An air cylinder's front end is closed by this collar, which also guides the rod. Depths run inward from its outer face.

Requirements:
- The outer face rests on a retaining ring. The housing is 13 mm in bore down to a step at 2.0 mm, then 12 H8.
- Leave play before the step, so the ring always finds its groove.
- Guide a 5.96 mm ground rod, sliding at 500 mm/s in grease, with 5 N sideways.
- Hold a rod seal for a 6 x 9 mm space, 2.1 mm long, and an O-ring 10 x 1 mm against the 12 mm bore.
- Carry a urethane bumper, 11 mm across and 2 mm thick, whose 0.7 mm thick foot has a 7.5 mm hole. Its struck face lies at 8.9 mm.
- Keep clear a 1.2 mm air hole in the bore wall, centred at 8.8 mm.
- 1.0 MPa; blows of up to 500 N, once 1,300 N.

The rod slides directly on the collar, so I turn it from 6061-T6 and anodise the 6 H7 bearing; at 5 N a separate bush is not worth its fit. Both seats, the bearing and the seal grooves are cut in one chucking, which keeps them coaxial.

The flange is 12.9 mm across and 1.8 mm long, leaving 0.2 mm before the step. The 11.94 mm pilot carries the O-ring in a groove of 10.5 mm root, 1.4 mm wide. The rod seal's groove, 9 mm across and 2.4 mm wide, starts 1.4 mm behind the face, so most of the bearing lies on the greased side.

The collar is 8.2 mm long and so ends at the edge of the air hole. Its last 1.3 mm is an 8.2 mm boss with a 7.6 mm groove, 0.8 mm wide, into which the bumper's foot snaps. The bumper then stands 0.7 mm proud and takes the blow before metal meets.

CAD program (build123d, mm):

```python
"""Collar. Its outer face is at z = 0 and its inner end toward -Z.

A name that ends in _AT is a depth behind the housing's front face, which lies 2.2 mm before the collar's outer face.
"""

from math import radians, tan
from build123d import *

BORE = 12
ROD = 6
CHAMFER = 0.3
LEAD_IN = 30  # degrees, on every edge that a seal passes
RECESS_D = 13
RING_AT = 1.2
STEP_AT = 4.2
RING_T = 1
BUMPER_T = 2
BOSS_D, BOSS_L, BOSS_ROOT, BOSS_GROOVE_W = 8.2, 1.3, 7.6, 0.8  # the grooved boss that holds it, alike on collar and piston
BUMPER_PROUD = BUMPER_T - BOSS_L  # what it can give before metal meets
COLLAR_AT = RING_AT + RING_T  # the air holds it against the ring
STOP_AT = 11.1  # its bumper's face, the stop of the outward stroke
COLLAR_PLAY = 0.2  # before the step, so that the ring always finds its groove
COLLAR_L, FLANGE_L = STOP_AT - BUMPER_PROUD - COLLAR_AT, STEP_AT - COLLAR_AT - COLLAR_PLAY
FLANGE_D, PILOT_D = RECESS_D - 0.1, BORE - 0.06
GASKET_ROOT, GASKET_W, GASKET_Z = 10.5, 1.4, 4.5  # squeezes the cord 12 to 29% over all limits
GLAND_D, GLAND_W, GLAND_Z = 9, 2.4, 1.4  # the rod seal's groove
BELOW = (Align.CENTER, Align.CENTER, Align.MAX)


def ramp(rise):
    """Length of a seal's lead-in that rises so far."""
    return rise / tan(radians(LEAD_IN))


def half_section(*corners):
    """A face through (radius, z) corners, to be revolved about Z."""
    with BuildSketch(Plane.XZ, mode=Mode.PRIVATE) as section:
        Polygon(*corners, align=None)
    return section.sketch


def boss_outline(length):
    """A bumper's boss at the back of a piece so long, from its end to the bumper's seat."""
    return [(BOSS_D / 2 - CHAMFER, -length), (BOSS_D / 2, CHAMFER - length), (BOSS_D / 2, BOSS_L - length)]


def boss_groove(length):
    """Half section of the groove in that boss, for the bumper's foot."""
    seat = BOSS_L - length
    return half_section((BOSS_ROOT / 2, seat), (BOSS_ROOT / 2, seat - BOSS_GROOVE_W), (BOSS_D / 2, seat - BOSS_GROOVE_W), (BOSS_D / 2, seat))


def collar_outline():
    """The collar's outside, from its inner end to its face."""
    return [*boss_outline(COLLAR_L), (PILOT_D / 2 - CHAMFER, BOSS_L - COLLAR_L), (PILOT_D / 2, BOSS_L - COLLAR_L + ramp(CHAMFER)),
            (PILOT_D / 2, -FLANGE_L), (FLANGE_D / 2, -FLANGE_L), (FLANGE_D / 2, 0)]


with BuildPart() as collar:
    revolve(half_section(*collar_outline(), (ROD / 2 + CHAMFER, 0), (ROD / 2, -ramp(CHAMFER)),
                         (ROD / 2, ramp(CHAMFER) - COLLAR_L), (ROD / 2 + CHAMFER, -COLLAR_L)), Axis.Z)
    # Grooves for the rod seal, the tube gasket and the bumper
    with Locations((0, 0, -GLAND_Z)):
        Cylinder(GLAND_D / 2, GLAND_W, align=BELOW, mode=Mode.SUBTRACT)
    with BuildSketch(Plane.XY.offset(-GASKET_Z)):
        Circle(FLANGE_D / 2)
        Circle(GASKET_ROOT / 2, mode=Mode.SUBTRACT)
    extrude(amount=-GASKET_W, mode=Mode.SUBTRACT)
    revolve(boss_groove(COLLAR_L), Axis.Z, mode=Mode.SUBTRACT)

result = collar.part
```
